Please design the round cover ring that holds a clock's glass and is the most visible piece on its front.

Heights are from the face of the plate it is screwed to; diameters are about the clock's axis.
- A metal stop ring, 163 mm outside, stands 4 mm high and takes the screws' force.
- Inside the stop lie the glass, 144 mm across, and foam of 140 mm bore. The foam must be covered and pressed down to the stop's height.
- Eight M5 screws on a 152 mm circle, the first 22.5 degrees from upright, pull 2 kN each under collars 11.5 mm across.
- Four screw heads, 13 mm across, stand on the plate on a 188 mm circle.

The edge of the stop should not be seen. The surface is wiped with a damp cloth. 2,000 a year.

A flat ring would leave the stop's edge in view, so this one needs a skirt. I spin it from a ring blank of 1 mm DC01 steel, which takes only a simple former, and drill the holes afterwards so that forming cannot stretch them. Paint protects it from the damp cloth.

The inner face rests on the stop at 4 mm, so the top stands at 5 mm. The skirt ends 0.3 mm above the plate; if it touched first, the foam would not be fully squeezed.

The outside is 169 mm, which leaves 3 mm to the neighbouring screw heads. The corner has a 3 mm outside radius, so 2 mm inside, twice the thickness, and it starts just where the stop ends.

The opening is 140 mm, like the foam's bore. The screw collars come within 0.25 mm of its edge, so it cannot be larger.

The model, in CadQuery:

```python
"""Bezel."""

import cadquery as cq

sheet = 1
sides = 8
half_side = 180 / sides  # half the angle between neighbouring screws
opening = 140
bezel_d, bezel_edge = 169, 3
bezel_circle = 152
m5_clear = 5.5
lens_t = 2
gasket_fitted = 1
glazing_t = lens_t + 2 * gasket_fitted
bezel_h, skirt_gap = glazing_t + sheet, 0.3  # the bezel seats on the stop ring, its skirt just clear of the plate

bezel = (
    cq.Workplane("XY", origin=(0, 0, skirt_gap))
    .circle(bezel_d / 2)
    .extrude(bezel_h - skirt_gap)
    .faces(">Z")
    .edges()
    .fillet(bezel_edge)
    .faces("<Z")
    .shell(-sheet)
)
bezel = (
    bezel.faces(">Z")
    .workplane(origin=(0, 0, 0))
    .hole(opening)
    .polarArray(bezel_circle / 2, half_side, 360, sides)
    .hole(m5_clear)
)

result = bezel
```
